This is the bottom of a film frame that rides up and down a mast. Origin: mast column's axis, and z = 0 is the face on which three roller axles stand.

- The axles are held by M6 screws from below at (-42, 234), (136, 234) and (-30, 170). Each pushes sideways with up to 120 N.
- A folded frame, 260 mm wide with its back at y = 88, is welded on at z = 20.
- An arm on the side x = -131 carries the film roll. Its two M6 screws lie at y = 106 and 230, z = 11. The load is 17 kg, 64 mm further out.
- The roll's lower edge is at z = 39, and the roll overhangs that side.
- At its lowest, z = 0 is only 23 mm above the ground, inside a deck opening from y = 68 to 268.
- Beyond the axle at x = 136, nothing may reach more than 18 mm towards the cart's side, which lies diagonally (+x, +y).

150 a year.

There is little height underneath, so the stiffness has to come from edges turned upwards. I fold a tray from 4 mm steel with upstands at the back and both ends. They end at z = 20, where the frame is welded on, and so stay 19 mm under the roll's edge. The front is left open for the film.

The roll's 167 N at 64 mm is 10.7 N m on the left upstand. Over its 154 mm length that gives 26 MPa. Two holes there take clinch nuts, since the arm's screws come from outside. Their edges lie only 2.7 mm above the bend, so they are drilled after folding, which would pull them oval.

The axle at x = 136 stands outside the tray's end. A flat ear carries it, and the right upstand stops short of the ear. The ear's corner is rounded to 15 mm about the axle, inside the 18 mm allowed.

The tray spans y = 87 to 249, so it clears the opening by 19 mm on each side. It is powder-coated with the frame.

The model, in CadQuery:

```python
"""Frame floor. Here z = 0 is its underside, 4 mm below the face on which the axles stand."""

import cadquery as cq

ROLL_Y = 168
FRAME_W = 260
FRAME_Y = 88
FLOOR_T = 4
FLOOR_H = 24
PLATE_X, PLATE_FRONT, PLATE_BACK = FRAME_W / 2 + 1, 2 * ROLL_Y - FRAME_Y + 1, FRAME_Y - 1
ARM_SCREWS, ARM_SCREW_Z = [ROLL_Y - 62, ROLL_Y + 62], 15
IDLER_EDGE = 15
ROLLER_AT, IDLERS = (-30, 170), [(x, PLATE_FRONT - IDLER_EDGE) for x in (-42, 136)]  # the film wraps half the roller between them, and leaves the second at the deck's edge
CLEAR = {3: 3.4, 4: 4.5, 5: 5.5, 6: 6.6, 8: 9}
CLINCH = {5: (6.4, 8.7, 2), 6: (8.7, 11, 4)}

bend, ear = 2 * FLOOR_T, PLATE_FRONT - 2 * IDLER_EDGE

# both ends turned up
floor = (
    cq.Workplane("XZ", origin=(0, PLATE_FRONT, 0))
    .moveTo(-PLATE_X, FLOOR_H)
    .lineTo(-PLATE_X, bend)
    .tangentArcPoint((bend, -bend))
    .lineTo(PLATE_X - bend, 0)
    .tangentArcPoint((bend, bend))
    .lineTo(PLATE_X, FLOOR_H)
    .lineTo(PLATE_X - FLOOR_T, FLOOR_H)
    .lineTo(PLATE_X - FLOOR_T, bend)
    .tangentArcPoint((-FLOOR_T, -FLOOR_T))
    .lineTo(-PLATE_X + bend, FLOOR_T)
    .tangentArcPoint((-FLOOR_T, FLOOR_T))
    .lineTo(-PLATE_X + FLOOR_T, FLOOR_H)
    .close()
    .extrude(PLATE_FRONT - PLATE_BACK - bend)
)

# the upstand ends short of the ear
floor = floor.cut(
    cq.Workplane("XY", origin=(PLATE_X - bend, ear - bend, 0))
    .box(bend, PLATE_FRONT, FLOOR_H, centered=False)
)

# the ear carries the second idler out over the mouth of the deck's slot
idler_ear = (
    cq.Workplane("XY", origin=(PLATE_X - bend, ear, 0))
    .box(IDLERS[1][0] + IDLER_EDGE - (PLATE_X - bend), 2 * IDLER_EDGE, FLOOR_T, centered=False)
    .edges("|Z and >X and <Y").fillet(10)
    .edges("|Z and >X and >Y").fillet(IDLER_EDGE)
)

# and the back
back = (
    cq.Workplane("YZ")
    .moveTo(PLATE_BACK, FLOOR_H)
    .lineTo(PLATE_BACK, bend)
    .tangentArcPoint((bend, -bend))
    .lineTo(PLATE_BACK + bend + FLOOR_T, 0)
    .lineTo(PLATE_BACK + bend + FLOOR_T, FLOOR_T)
    .lineTo(PLATE_BACK + bend, FLOOR_T)
    .tangentArcPoint((-FLOOR_T, FLOOR_T))
    .lineTo(PLATE_BACK + FLOOR_T, FLOOR_H)
    .close()
    .extrude(PLATE_X - bend - 1, both=True)
)
floor = floor.union(idler_ear).union(back)

floor = floor.cut(
    cq.Workplane("XY")
    .pushPoints(IDLERS + [ROLLER_AT])
    .circle(CLEAR[6] / 2)
    .extrude(FLOOR_H)
)
floor = floor.cut(
    cq.Workplane("YZ", origin=(-PLATE_X, 0, 0))
    .pushPoints([(y, ARM_SCREW_Z) for y in ARM_SCREWS])
    .circle(CLINCH[6][0] / 2)
    .extrude(bend)
)

result = floor
```
